Right half of a helicopter's front cover; 250 a year. From the mast axis and the ground: x right, y forward, z up.

- Neighbours: left half at x 0; rear cover at y −70. There the skin is about 177 out between z 500 and 640. At the same joint a central tower narrows from 113 out at z 780 to 65 at z 846, where control rods leave it.
- M5 posts end at (167.5, −36, 480), (172.5, 112, 545) and (152.5, 528, 505).
- A spark plug cap, 21 across, reaches x 249 at y 280, z 520. Round it the cylinder head, 86 square, ends at x 187. The engine stands on rubber mounts.
- A hot silencer, 140 across, lies along x at y 376, z 332, and ends at x 176. An exhaust pipe, 25 across, comes down to it at x 121.
- An air duct fills the top from y 490 to 706, 96 out at the rear and 72 at the front. Air leaves below the nose.
- The engine is warm; its air needs vents.
- It comes off sideways for service, after the spray tank (from x 221) and its hoop (from x 201) beside it, and stands sun and spray.

Splitting the cover on the centre plane lets this half draw off a tool sideways, the way it also leaves the machine. I form it from ASA over a raised tool, with a 2 mm skin. Laid-up glass would be stiffer, but needs hours of handwork a piece; a matched mould this size is too dear for 250 a year.

A tapered cheek rises to x 268 over the cylinder. Its inside lies 17 mm beyond the end of the plug cap. Its outer edge is rounded 22, so the sheet isn't drawn thin there. Its underside passes about 16 mm below the cylinder head's lower edge, because the engine rocks on its mounts: 12 mm higher, it would leave only 4, and they could touch.

Flat dimples, 18 mm across, seat the skin squarely on the three posts; each has a 5.5 mm hole. None of them is above z 545, though: on posts alone, the thin skin would run free up to the tower's mouth at z 846, and could sway into the turning control rods, about 18 mm inside. So three M4 screws tie the centre seam, through 4.5 mm holes at x 8, square to the skin: two in the top at y 250 and 450, one in the tower's front at z 815. They come out before this half slides off. I ask the left half's designer for three aluminium tabs, 2 mm thick, that reach 16 mm under this half and follow its inside, each with an M4 clinch nut. Beside the rear joint the tower's edge still stands free, 82 mm up its slope; 250 Pa of wind, twice the rotor's wash, bends such a strip of 2 mm ASA about 1 mm. The whole cover's sway must still be measured with the rotor turning.

A router then trims the edges, with gaps to both neighbours, and cuts the duct's opening, the outlet under the nose, a slot in the cheek and a vent in the flank. The lower edge ends at z 408, but rises to z 435 from y 290 to 460, which leaves 33 mm above the silencer. A straight edge would leave only 6 mm, and ASA softens near 100 °C, so it could sag onto the silencer and burn. Self-adhesive, heat-reflecting aluminium foil lines the skin round there and beside the exhaust pipe. ASA softens with heat, so skin temperature beside the cylinder, the exhaust pipe and the silencer must be measured.

The part in FreeCAD (millimetres):

```python
"""Front cowl right."""

import math
import FreeCAD as App
import Part
from FreeCAD import Vector


def spot(axis, u, v, w):
    """The point w along an axis, at (u, v) on the other two in the order x, y, z."""
    return Vector(*{"x": (w, u, v), "y": (u, w, v), "z": (u, v, w)}[axis])


CLEAR = {3: 3.4, 4: 4.5, 5: 5.5, 6: 6.6, 8: 9, 10: 11}
SHELL = 2
SEAM_X, SEAM_Y, SEAM_GAP = 0.5, -70, 1.5
COWL_LOW, COWL_TOP, PAST = 408, 846, 14
HULL = [(-612, 640, 46, 636, 114, 566, 116, 480, 70, 400, 380, 0),
        (-560, 676, 50, 671, 118, 572, 120, 478, 80, 385, 360, 0),
        (-480, 699, 70, 693, 126, 586, 128, 478, 100, 370, 345, 0),
        (-410, 762, 68, 757, 140, 606, 142, 480, 118, 360, 335, 0),
        (-320, 781, 92, 775, 159, 626, 160, 490, 134, 350, 325, 0),
        (-180, 787, 124, 777, 174, 640, 174, 500, 142, 345, 320, 0),
        (-20, 783, 140, 766, 178, 640, 178, 500, 146, 345, 320, 0),
        (140, 769, 138, 745, 178, 625, 178, 500, 148, 345, 320, 0),
        (300, 744, 126, 718, 178, 596, 178, 495, 148, 345, 320, 0),
        (450, 706, 114, 684, 172, 564, 172, 485, 142, 365, 340, 0.03),
        (575, 655, 104, 638, 156, 528, 154, 478, 112, 408, 396, 0.08),
        (670, 592, 92, 580, 131, 502, 129, 472, 94, 432, 425, 0.14),
        (732, 534, 82, 528, 108, 487, 106, 470, 82, 448, 444, 0.2),
        (758, 494, 72, 492, 90, 482, 89, 473, 72, 466, 464, 0.24)]
TURRET = [(730, -215, 205, 138), (COWL_TOP + 8, -88, 78, 78)]  # z, rear y, front y, half width
CHEEK = [(140, 110, 460, 443, 612, 50), (268, 250, 398, 485, 572, 32)]  # x, rear y, front y, low z, high z, corner
CHEEK_EDGE, CHEEK_SLOT = 22, (410, 437, 508, 532)
SIDE_VENT = (108, 132, 596, 626)
SILENCER_NOTCH = (290, 460, 380, 435)  # keeps the lower edge off the hot silencer; foil lines the skin round it
INLET = [(-96, 490, 22), (96, 490, 22), (72, 706, 14), (-72, 706, 14)]
OUTLET = [(-84, 540, 12), (84, 540, 12), (70, 700, 24), (-70, 700, 24)]  # under the nose
BRIDGE_PADS = [(-310, 470, 154.5), (-310, 584, 154.5), (-104, 480, 169.5), (-36, 480, 169.5), (112, 545, 174.5)]  # y, z, and the x of its floor
NOSE_PAD, PAD_D = (528, 505, 154.5), 18
SEAM_SCREWS = [((8, 250, 750), (0.19, 0.17, 1)), ((8, 450, 703), (0.18, 0.31, 1)), ((8, 118, 815), (0, 0.98, 1))]  # place on the skin, and the way square to it; M4, into the left half's tabs


def rect(u0, u1, v0, v1, r=0):
    return [(u0, v0, r), (u1, v0, r), (u1, v1, r), (u0, v1, r)]


def path(points, radii):
    """Straights through the points, with an arc at each corner that has a radius."""
    runs = []
    for k, (p, r) in enumerate(zip(points, radii)):
        if not r:
            runs.append((p,))
            continue
        a = (points[k - 1] - p).normalize()
        b = (points[(k + 1) % len(points)] - p).normalize()
        half = a.getAngle(b) / 2
        runs.append((p + a * (r / math.tan(half)), p + (a + b).normalize() * (r / math.sin(half) - r), p + b * (r / math.tan(half))))
    edges = []
    for run, following in zip(runs, runs[1:] + runs[:1]):
        if len(run) == 3:
            edges.append(Part.Arc(*run).toShape())
        if (following[0] - run[-1]).Length > 1e-5:
            edges.append(Part.LineSegment(run[-1], following[0]).toShape())
    return Part.Wire(edges)


def outline(axis, corners, w=0):
    """A flat outline square to an axis; a third number rounds that corner."""
    return path([spot(axis, c[0], c[1], w) for c in corners], [c[2] if len(c) > 2 else 0 for c in corners])


def prism(axis, corners, w0, w1):
    return Part.Face(outline(axis, corners, w0)).extrude(spot(axis, 0, 0, w1 - w0))


def running(lengths):
    """The distance covered at the start and after each length."""
    run = [0]
    for length in lengths:
        run.append(run[-1] + length)
    return run


def interval(run, s):
    """The index of the stretch of a running distance that holds s."""
    return min(sum(1 for r in run if r <= s), len(run) - 1) - 1


def faired(rows, count):
    """Rows at even steps, on curves through the given ones that never overshoot them."""
    steps = [math.hypot(b[0] - a[0], max(abs(v - u) for u, v in zip(a[1:], b[1:]))) for a, b in zip(rows, rows[1:])]
    rates = [[(v - u) / h for u, v in zip(a, b)] for a, b, h in zip(rows, rows[1:], steps)]
    slopes = [rates[0], *([2 * p * q / (p + q) if p * q > 0 else 0 for p, q in zip(a, b)] for a, b in zip(rates, rates[1:])), rates[-1]]
    run, out = running(steps), []
    for i in range(count):
        s = i * run[-1] / (count - 1)
        k = interval(run, s)
        t, h = (s - run[k]) / steps[k], steps[k]
        out.append([(1 + 2 * t) * (1 - t) ** 2 * a + t * (1 - t) ** 2 * h * p + t * t * (3 - 2 * t) * b + t * t * (t - 1) * h * q for a, b, p, q in zip(rows[k], rows[k + 1], slopes[k], slopes[k + 1])])
    return out


def softened(points, crisp, count):
    """An open polygon with its corners worn round, as points at even steps along it."""
    for q in (crisp, 0.25, 0.25, 0.25, 0.25):
        points = [points[0], *[a + (b - a) * f for a, b in zip(points, points[1:]) for f in (q, 1 - q)][1:-1], points[-1]]
    run = running((b - a).Length for a, b in zip(points, points[1:]))
    out = []
    for k in range(count):
        s = run[-1] * k / (count - 1)
        i = interval(run, s)
        out.append(points[i] + (points[i + 1] - points[i]) * ((s - run[i]) / (run[i + 1] - run[i])))
    return out


def skin(sections, wall=0.0):
    """A smooth solid through flat half sections, each shut by a straight; with a wall, the room inside it."""
    wires, last = [], len(sections) - 1
    for i, row in enumerate(sections):
        across = (row[len(row) // 2] - row[0]).cross(row[-1] - row[0]).normalize()
        across = across * math.copysign(1, across.dot(sections[-1][0] - sections[0][0]))
        points, middle = [], (row[0] + row[-1]) * 0.5
        for j, p in enumerate(row):
            normal = (row[min(j + 1, len(row) - 1)] - row[max(j - 1, 0)]).cross(sections[min(i + 1, last)][j] - sections[max(i - 1, 0)][j]).normalize()
            flat = normal - across * normal.dot(across)
            inward = flat * math.copysign(wall / flat.dot(flat), flat.dot(middle - p))
            if wall and i == last:
                along = sections[i - 1][j] - p
                p = p + along * (wall / abs(along.dot(across)))
            elif wall and i == 0:
                along = p - sections[1][j]
                p = p + along * (wall / abs(along.dot(across)))
            points.append(p + inward)
        curve = Part.BSplineCurve()
        curve.interpolate(Points=points, Parameters=[float(j) for j in range(len(points))])
        wires.append(Part.Wire([curve.toShape(), Part.LineSegment(points[-1], points[0]).toShape()]))
    return Part.makeLoft(wires, True, False, False, 8)


def hull(wall):
    sections = []
    for y, crown, *sides, keel, sweep_back in faired(HULL, 44):
        corners = [(-PAST, crown + 1), *zip(sides[::2], sides[1::2]), (-PAST, keel - 1)]
        sections.append(softened([Vector(x, y - sweep_back * x, z) for x, z in corners], 0.2, 29))
    return skin(sections, wall)


def turret(wall):
    (z0, rear0, front0, half0), (z1, rear1, front1, half1) = TURRET
    along, across = (wall * math.hypot(1, size / (z1 - z0)) for size in (front0 - front1, half0 - half1))
    rows = [[a + (b - a) * k / 5 for a, b in zip(*TURRET)] for k in range(6)]
    wires = [outline("z", rect(across - half, half - across, rear + along, front - along, 0.9 * half - along), z + wall * k / 500) for k, (z, rear, front, half) in enumerate(rows)]
    return Part.makeLoft(wires, True, True)


def cheek(wall):
    root, tip = CHEEK
    inset = [wall * math.hypot(1, (b - a) / (tip[0] - root[0])) * way for a, b, way in zip(root[1:5], tip[1:5], (1, -1, 1, -1))]
    rows = [root, [b + (a - b) * wall / (tip[0] - root[0]) for a, b in zip(root, tip)]]
    wires = [outline("x", rect(*(v + d for v, d in zip(row[1:5], inset)), row[5] - wall * 1.15), row[0]) for row in rows]
    body = Part.makeLoft(wires, True, True)
    end = max(body.Faces, key=lambda f: f.CenterOfMass.x)
    return body.makeFillet(CHEEK_EDGE - wall, end.Edges)


def pads(spots, wall):
    """Flat dimples for the fasteners."""
    r = (PAD_D + 0.5 * wall) / 2
    return [Part.makeCone(r, r + 35, 20, Vector(x - wall, y, z), Vector(1, 0, 0)) for y, z, x in spots]


def cowl_body(wall=0):
    """The right half of the body with the whole tower, or with a wall the room inside them; the forming tool is that room, cut off at x -14."""
    body = hull(wall)
    for pad in pads(BRIDGE_PADS + [NOSE_PAD], wall):
        body = body.cut(pad)
    return body.fuse([turret(wall), cheek(wall)])


def cowl_skin():
    return cowl_body().cut(cowl_body(SHELL))


def make_front_cowl_right():
    rear = SEAM_Y + SEAM_GAP / 2
    cowl = cowl_skin().common(Part.makeBox(300 - SEAM_X, 800 - rear, COWL_TOP - COWL_LOW, Vector(SEAM_X, rear, COWL_LOW)))
    tools = [
        prism("z", INLET, 520, 760),
        prism("z", OUTLET, 400, 460),
        prism("x", rect(*CHEEK_SLOT, 11), 176, 270),
        prism("x", rect(*SIDE_VENT, 6), 150, 220),
        prism("x", rect(*SILENCER_NOTCH, 12), 120, 200),
    ]
    for y, z, _ in BRIDGE_PADS + [NOSE_PAD]:
        if y > SEAM_Y:
            tools.append(Part.makeCylinder(CLEAR[5] / 2, 50, Vector(140, y, z), Vector(1, 0, 0)))
    for at, out in SEAM_SCREWS:
        way = Vector(*out).normalize()
        tools.append(Part.makeCylinder(CLEAR[4] / 2, 20, Vector(*at) - way * 10, way))
    for tool in tools:
        cowl = cowl.cut(tool)
    return cowl


result = make_front_cowl_right()
Part.show(result)
```
